- Job: the outer layer of a padded hip belt that carries two back struts.
- Datum: middle of the back at half height; distances run round the outer face.
- Form, each way: 45 mm flat, 22° at 80 mm radius, 62 mm flat, 68° at 58 mm, 45 mm flat, 62° at 105 mm, then a short front end.
- A metal plate lies on the outside, held by eight 4 mm rivets at 33 and 107 mm each way, 24 mm above and below the datum.
- 10 mm of foam is glued inside.
- Binding tape covers the whole edge, laps 6 mm onto it and stands 1.5 mm off it. Finished height: 110 mm.
- A 50 mm waist strap is sewn on from 250 mm each way, and needs 100 mm of seam.
- Load: about 130 N downward through the plate. Sweat, dust, rain.
- 500 a year.

The shell must pass the struts' load from the rivets into the belt and still bend round the hips. Nylon duck, 1.5 mm thick, does both. 130 N over eight rivets is about 16 N each, which the cloth takes in its own plane.

It is one strip, laser-cut flat from the roll and laid to the hip form, so there is no seam across the back. The tape adds 1.5 mm at each edge, so the cut height is 110 − 3 = 107 mm. Flat, the strip is about 766 mm long. That leaves some 135 mm beyond the start of each waist strap for its seam.

The four corners have a 15 mm radius, so that the binding can run round them in one length. The rivet holes are 4.2 mm and are cut in the same pass, which places them without marking out.

CAD program (FreeCAD, mm):

```python
"""Belt shell. The origin lies in the plane of the outer face in the middle of the back, 69 mm below the brief's datum and 15.5 mm below the shell's lower edge; z is up, and the wearer faces +y."""

import FreeCAD as App
import Part
from FreeCAD import Vector
from math import cos, radians, sin

WEB = 1.5
TAPE = 0.5
BINDING_BULGE = 1
BOUND = BINDING_BULGE + TAPE
BELT_H = 110
BELT_CORNER = 15
COVER_SAG = 14
BELT_CUT = BELT_H - 2 * BOUND
BELT_Z = BELT_H / 2 + COVER_SAG
BELT_BACK, BELT_FACET, BELT_SIDE, BELT_TIP = 45, 62, 45, 20
BELT_TURNS = (22, 80), (68, 58), (62, 105)  # angle, radius
RIVET_X = 33
RIVET_Z = 24
BELT_RUNS = BELT_FACET, BELT_SIDE, BELT_TIP


def ahead(heading):
    return Vector(cos(radians(heading)), sin(radians(heading)), 0)


def round_hip(inset):
    """The right half of a line round the belt, so far inside the shell's outer face, at the lower edge: its edges and its two ends."""
    start = Vector(0, inset, BELT_Z - BELT_CUT / 2)
    here = start + Vector(BELT_BACK, 0, 0)
    edges = [Part.LineSegment(start, here).toShape()]
    heading = 0
    for (angle, radius), length in zip(BELT_TURNS, BELT_RUNS):
        r = radius - inset
        centre = here + ahead(heading + 90) * r
        middle = centre - ahead(heading + angle / 2 + 90) * r
        heading += angle
        bent = centre - ahead(heading + 90) * r
        edges.append(Part.Arc(here, middle, bent).toShape())
        here = bent + ahead(heading) * length
        edges.append(Part.LineSegment(bent, here).toShape())
    return edges, start, here


outer, outer_start, outer_end = round_hip(0)
inner, inner_start, inner_end = round_hip(WEB)
tip = Part.LineSegment(outer_end, inner_end).toShape()
middle = Part.LineSegment(inner_start, outer_start).toShape()
profile = Part.Wire(outer + [tip] + inner[::-1] + [middle])
half = Part.Face(profile).extrude(Vector(0, 0, BELT_CUT))

# the corners of the tip
corners = [e for e in half.Edges if abs(e.Length - WEB) < 0.001 and e.CenterOfMass.x > 1]
half = half.makeFillet(BELT_CORNER, corners)

# rivet holes in the back and in the middle of the facet, square to the outer face
angle, radius = BELT_TURNS[0]
facet = Vector(BELT_BACK, radius, 0) + ahead(angle - 90) * radius + ahead(angle) * (BELT_FACET / 2)
RIVETS = [(place + Vector(0, 0, BELT_Z + z), outward)
          for place, outward in ((Vector(RIVET_X, 0, 0), ahead(-90)), (facet, ahead(angle - 90)))
          for z in (-RIVET_Z, RIVET_Z)]
SHELL_HOLES = [(place, outward, 4.2) for place, outward in RIVETS]
for place, outward, d in SHELL_HOLES:
    half = half.cut(Part.makeCylinder(d / 2, 30, place - outward * 15, outward))

result = half.fuse(half.mirror(Vector(0, 0, 0), Vector(1, 0, 0))).removeSplitter()
Part.show(result)
```
